Design the standing base of a SCARA robot arm, 1,000 a year, for dry factory halls. Heights are from the floor, on the arm's vertical axis. It bolts down with four M12 on a 180 mm square and is placed by two 8 mm dowels, 102 mm to each side and 60 mm forward. At 341 mm it takes the shoulder drive: a spigot of 190.85 mm, 16 mm deep, and seven M8 on a 106 mm radius at 45° steps, the rear place left free. The drive hangs down to 187 mm inside a 176 mm circle. At the back it carries a 134 x 98 mm connector panel centred at 84 mm, 120.5 mm behind the axis, and a 100 x 82 mm cover centred at 221 mm, 175.5 mm behind, with a 30 mm deep regulator inside it. A hand must reach in from one side at about 103 mm, and a 196 mm disc closes the bottom. The arm brings 400 N m of torque and about 550 N m of tilting moment.

The hollow, cable-filled shape with two boxes at the back suits a sand casting in A356 with a core; welding it would take many pieces and a lot of machining.

The column is 204 mm across with an 8.5 mm wall. Its plain section has a modulus of about 245,000 mm³, so 550 N m makes only 2 MPa: stiffness and sound casting set the wall, not strength. It flares to 232 mm at the top, which leaves about 10 mm of metal on both sides of the M8 circle. The spigot's bore is 191 mm and 18 mm deep, so the drive seats on the rim and not on the bottom of the bore.

The foot is 220 mm square and 28 mm thick, with bolt seats at about 22 mm. The rear housing's sides run into the column on a tangent, and its walls are 9 mm, close to the column's. Flat outside faces have 1° of draft, and foot and rim carry 2 mm of stock for machining.

The model, in build123d:

```python
"""Pedestal."""

import math
from collections import namedtuple
from functools import cache
from build123d import *

SEAM = 0.5
FOOT_HALF, FOOT_T, FOOT_CORNER, FOOT_BOLT, FOOT_SEAT, SEAT_EDGE = 110, 28, 18, 90, 22, 72
NOTCH_W, NOTCH_H, NOTCH_BEVEL = 56, 8, 5
COLUMN_R = 102
FLARE_Z = 225
RIM_R = 116
RIM_Z = 341
COLUMN_BORE, LIP_R, SPIGOT_R, SPIGOT_DEPTH, RECESS_R = 93.5, 84, 95.5, 18, 101
BOX_HALF, BOX_Y, BULGE_HALF, BULGE_Y = 70, 123, 64, 178
ROOF_COVE = [(34, 293, 1), (42, 292.7, 5), (55, 292.4, 8), (72, 291.2, 9), (90, 290.1, 9)]  # the blend from the rear housing's roof up the column: angle, height, size
PANEL_W, PANEL_H, PANEL_Z, REAR_W, REAR_H, REAR_Z = 134, 98, 84, 100, 82, 221
HATCH_ANGLE, HATCH_W, HATCH_H, HATCH_Z, HATCH_LAP, HATCH_DEPTH = 191, 106, 128, 103, 8, 3
HATCH_END_LAP, HATCH_PEG = 20, 54
RIM_BOLT_R = 106
STOCK, DRAFT = 2, 1  # machining stock on the castings, and their draft in degrees
SLOPE = math.tan(math.radians(DRAFT))
PITCH = {3: 0.5, 4: 0.7, 5: 0.8, 6: 1, 8: 1.25, 12: 1, 16: 0.75, 22: 1.5}  # fine above M8
UP = (0, 0, 1)
DOWN = (0, 0, -1)
RIGHT = (0, -1, 0)


def polar(r, angle):
    return r * math.cos(math.radians(angle)), r * math.sin(math.radians(angle))


def ring(r, count, z, start=0, x=0):
    return [(x + polar(r, start + 360 * k / count)[0], polar(r, start + 360 * k / count)[1], z) for k in range(count)]


def level(points, z):
    return [(p[0], p[1], z) for p in points]


def grid(a, b):
    return [(u, v) for u in (-a, a) for v in (-b, b)]


def rod(d, z0, z1, at=(0, 0), top=None):
    """An upright round, or a cone that is top across at z1."""
    base = Plane((at[0], at[1], z0))
    return Solid.make_cone(d / 2, top / 2, z1 - z0, base) if top else Solid.make_cylinder(d / 2, z1 - z0, base)


def block(x0, x1, y0, y1, z0, z1):
    return Solid.make_box(x1 - x0, y1 - y0, z1 - z0, Plane((x0, y0, z0)))


def pad(w, h, r, plane, length, taper=0):
    """A rounded rectangle drawn out from a plane."""
    with BuildPart() as part:
        with BuildSketch(plane):
            RectangleRounded(w, h, r)
        extrude(amount=length, taper=taper)
    return part.part


def section(profile):
    """The half section of a round piece, from (diameter, z) corners; a third number chamfers that corner."""
    with BuildSketch(Plane.XZ) as sketch:
        Polygon(*[(d / 2, z) for d, z in chamfered(profile)], align=None)
    return sketch.sketch


def chamfered(profile):
    corners = []
    for k, (d, z, *size) in enumerate(profile):
        for other in (profile[k - 1], profile[(k + 1) % len(profile)]) if size else ():
            share = size[0] / math.hypot((other[0] - d) / 2, other[1] - z)
            corners.append((d + (other[0] - d) * share, z + (other[1] - z) * share))
        corners += [] if size else [(d, z)]
    return corners


def turned(profile):
    with BuildPart() as part:
        revolve(section(profile), Axis.Z)
    return part.part


Holes = namedtuple("Holes", "kind d depth at way")


def core_size(holes):
    """Diameter and full depth of what the drill leaves."""
    if holes.kind == "tap":
        return round(holes.d - PITCH[holes.d] + 0.001, 1), holes.depth + 2 * PITCH[holes.d]
    return (round(holes.d - 0.2, 1), holes.depth + 1) if holes.kind == "ream" else (holes.d, holes.depth)


def drilled(rows):
    """What the drills, taps and reamers take away."""
    cuts = []
    for holes in rows:
        d, depth = core_size(holes)
        point = 0 if holes.kind == "sink" else d / 2 * math.tan(math.radians(20))
        steps = [(d, holes.depth), (d, depth)] if d != holes.d else []
        cutter = turned([(0, 0), (holes.d, 0), (holes.d, holes.depth), *steps, (0, depth + point)]).solid()
        cuts += [cutter.moved(Location(Plane(p, z_dir=holes.way))) for p in holes.at]
    return cuts


RIM_BOLTS = ring(RIM_BOLT_R, 8, RIM_Z, 135)[:7]  # the eighth place, at the rear, is the shoulder's stop
PANEL_BOLTS, REAR_BOLTS = grid(PANEL_W / 2 - 4.5, PANEL_H / 2 - 12), grid(REAR_W / 2 - 6, REAR_H / 2 - 6)
PANEL_FACE, REAR_FACE = BOX_Y - 2.5, BULGE_Y - 2.5
PEDESTAL_HOLES = {
    "floor": Holes("drill", 14, FOOT_SEAT + 2, level(grid(FOOT_BOLT, FOOT_BOLT), 0), UP),  # M12 floor bolts
    "dowel": Holes("ream", 8, FOOT_T + 2, [(x, -60, 0) for x in (102, -102)], UP),
    "bottom": Holes("tap", 4, 9, ring(90, 4, NOTCH_H, 45), UP),
    "rim": Holes("tap", 8, 15, RIM_BOLTS, DOWN),
    "panel": Holes("tap", 4, 8, [(x, PANEL_FACE, PANEL_Z + z) for x, z in PANEL_BOLTS], RIGHT),
    "rear": Holes("tap", 4, 8, [(x, REAR_FACE, REAR_Z + z) for x, z in REAR_BOLTS], RIGHT),
    "roof": Holes("drill", 6, 7, [(side * x, 164, 278) for x in (42, 53) for side in (1, -1)], DOWN),
    "hatch": Holes("drill", 10, 9, [(*polar(COLUMN_R - HATCH_DEPTH, HATCH_ANGLE), HATCH_Z + z) for z in (HATCH_PEG, -HATCH_PEG)], (*polar(-1, HATCH_ANGLE), 0)),
}
HATCH_PLANE = Plane((0, 0, HATCH_Z), x_dir=(*polar(1, HATCH_ANGLE + 90), 0), z_dir=(*polar(1, HATCH_ANGLE), 0))


def parted(outline, half):
    """A (y, z) outline drawn out to both sides of the pedestal's parting, with draft."""
    with BuildPart() as part:
        with BuildSketch(Plane.YZ):
            Polygon(*outline, align=None)
        extrude(amount=half, both=True, taper=DRAFT)
    return part.part


def bulge(inset):
    """The rear housing, whose sides run into the column on a tangent."""
    touch = math.degrees(math.atan2(BULGE_Y, BULGE_HALF) - math.acos(COLUMN_R / math.hypot(BULGE_HALF, BULGE_Y)))
    x, y = polar(COLUMN_R - 0.3 - inset, touch)
    half = BULGE_HALF - inset * math.tan(math.radians(45 - touch / 2))  # the slanting sides are as thick as the back
    with BuildPart() as part:
        with BuildSketch() as plan:
            Polygon((x, y), (half, BULGE_Y - inset), (0, BULGE_Y + BULGE_HALF * SLOPE - inset), (-half, BULGE_Y - inset), (-x, y), align=None)
            fillet([v for v in plan.vertices() if v.Y > BOX_Y and abs(v.X) > 1], 12 - inset)
        extrude(amount=RIM_Z)
        add(parted([(0, 138 + inset), (112, 143 + inset), (150, 156 + inset), (190, 181 + inset), (190, 269 - inset), (95, 293 - inset), (0, 297 - inset)], COLUMN_R), mode=Mode.INTERSECT)
    return part.part


def roof_cove():
    flare = ((RIM_R - COLUMN_R) ** 2 + (RIM_Z - FLARE_Z) ** 2) / (2 * (RIM_R - COLUMN_R))
    wall = lambda z: COLUMN_R + flare - math.sqrt(flare ** 2 - (z - FLARE_Z) ** 2) - 0.2
    with BuildPart() as part:
        for angle, z, size in [*ROOF_COVE, *[(180 - a, z, size) for a, z, size in ROOF_COVE[-2::-1]]]:
            r, toe = wall(z), z - 0.3 - 0.25 * size * math.sin(math.radians(angle)) ** 2
            with BuildSketch(Plane((0, 0, 0), x_dir=(*polar(1, angle), 0), z_dir=(*polar(1, angle - 90), 0))):
                with BuildLine():
                    arc = ThreePointArc((wall(z + size), z + size), (r + 0.33 * size, z + 0.21 * size), (r + size, toe))
                    Polyline(arc @ 1, (r - 2, toe - 3), (r - 2, z + size), arc @ 0)
                make_face()
        loft()
    return part.part


@cache
def pedestal_skin():
    """The casting's outside."""
    rise = FOOT_HALF * SLOPE
    with BuildPart() as foot:  # drafted both ways from the parting
        with BuildSketch(Plane.XY.offset(-STOCK - rise)) as plan:
            Polygon((-5, -FOOT_HALF - rise / 2), (FOOT_HALF, rise / 2 - FOOT_HALF), (FOOT_HALF, FOOT_HALF - rise / 2), (-5, FOOT_HALF + rise / 2), align=None)
            fillet(plan.vertices().group_by(Axis.X)[-1], FOOT_CORNER)
        extrude(amount=2 * FOOT_T)
        split(bisect_by=Plane((0, 0, FOOT_T + rise / 2), z_dir=(SLOPE, 0, 1)), keep=Keep.BOTTOM)
        fillet([e for e in foot.faces().sort_by(Axis.Z)[-1].edges() if e.center().X > 0], 2.5)
        split(bisect_by=Plane((0, 0, -STOCK - rise), z_dir=(-SLOPE, 0, 1)))
        split(bisect_by=Plane.YZ)
        mirror(about=Plane.YZ)
        for x, y in grid(1, 1):  # bolt seats
            add(pad(70, 70, 14, Plane((x * (SEAT_EDGE + 35), y * (SEAT_EDGE + 35), FOOT_SEAT), z_dir=(x * SLOPE, 0, 1), x_dir=(1, 0, -x * SLOPE)), 10, -15), mode=Mode.SUBTRACT)
    with BuildPart() as skin:
        with BuildSketch(Plane.XZ):
            with BuildLine():
                Polyline((RIM_R, RIM_Z), (RIM_R, RIM_Z + STOCK + 2 * rise), (0, RIM_Z + STOCK + 2 * rise), (0, 10), (COLUMN_R + 6, 10), (COLUMN_R + 6, FOOT_T - 1))
                RadiusArc((COLUMN_R + 6, FOOT_T - 1), (COLUMN_R, FOOT_T + 6), 7.1)
                Line((COLUMN_R, FOOT_T + 6), (COLUMN_R, FLARE_Z))
                TangentArc((COLUMN_R, FLARE_Z), (RIM_R, RIM_Z), tangent=(0, 1))
            make_face()
        revolve(axis=Axis.Z)
        add(parted([(-130, 0), (130, 0), (130, RIM_Z + STOCK + rise), (-130, RIM_Z + STOCK + rise)], RIM_R + 1), mode=Mode.INTERSECT)
        add(foot.part)
        add(parted([(40, 12), (BOX_Y + BOX_HALF * SLOPE, 12), (BOX_Y + BOX_HALF * SLOPE, 165), (40, 165)], BOX_HALF))  # connector box
        rear = bulge(0)
        add(rear.fillet(6, [e for e in rear.edges() if e.bounding_box().min.Z > 265 and e.center().Y > 97 and abs(e.center().X) > 5 and e.bounding_box().size.Y + e.bounding_box().size.X > 3]))
        add(roof_cove())
    return skin.part


@cache
def pedestal_room():
    """What the core leaves hollow, with the seats of the panels and the hatch."""
    panel, rear = Plane.XZ.offset(-PANEL_FACE).shift_origin((0, PANEL_FACE, PANEL_Z)), Plane.XZ.offset(-REAR_FACE).shift_origin((0, REAR_FACE, REAR_Z))
    with BuildPart() as hatch:
        add(pad(HATCH_W + 2 * SEAM, HATCH_H + 2 * SEAM, 10, HATCH_PLANE.offset(60), 50))
        add(rod(2 * (COLUMN_R - HATCH_DEPTH), 0, RIM_Z), mode=Mode.SUBTRACT)
        add(pad(HATCH_W - 2 * HATCH_LAP, HATCH_H - 2 * HATCH_END_LAP, 6, HATCH_PLANE.offset(60), 50))
    with BuildPart() as room:
        revolve(section([(0, -10), (2 * LIP_R, -10), (2 * LIP_R, 20), (2 * COLUMN_BORE, 30), (2 * COLUMN_BORE, RIM_Z + 10), (0, RIM_Z + 10)]), Axis.Z)
        add(bulge(9))
        add(pad(PANEL_W - 21, PANEL_H - 16, 8, panel, 60))
        add(pad(PANEL_W - 21, PANEL_H + 46, 8, panel.offset(8).shift_origin((0, PANEL_FACE - 8, PANEL_Z + 11)), 52))  # thins the walls over and under the panel
        add(pad(PANEL_W + 1, PANEL_H + 1, 4, panel, -10))
        add(pad(REAR_W - 24, REAR_H - 8, 8, rear, 20))
        add(pad(REAR_W + 1, REAR_H + 1, 4, rear, -10))
        add(hatch.part)
    return room.part


notch = [(-NOTCH_W / 2 - NOTCH_BEVEL, 0), (NOTCH_W / 2 + NOTCH_BEVEL, 0), (NOTCH_W / 2, NOTCH_BEVEL), (NOTCH_W / 2, NOTCH_H), (-NOTCH_W / 2, NOTCH_H), (-NOTCH_W / 2, NOTCH_BEVEL)]
with BuildPart() as part:
    add(pedestal_skin())
    add(pedestal_room(), mode=Mode.SUBTRACT)
    add([block(-200, 200, -200, 200, -20, 0), rod(300, RIM_Z, RIM_Z + 20), rod(2 * RECESS_R, -1, NOTCH_H)], mode=Mode.SUBTRACT)
    add(turned([(0, RIM_Z - SPIGOT_DEPTH), (2 * SPIGOT_R, RIM_Z - SPIGOT_DEPTH), (2 * SPIGOT_R, RIM_Z - 1), (2 * SPIGOT_R + 2, RIM_Z), (0, RIM_Z)]), mode=Mode.SUBTRACT)
    for plane in (Plane.XZ, Plane.YZ):  # notches under the foot's sides
        with BuildSketch(plane):
            Polygon(*notch, align=None)
        extrude(amount=150, both=True, mode=Mode.SUBTRACT)
    add(drilled(PEDESTAL_HOLES.values()), mode=Mode.SUBTRACT)

result = part.part
```
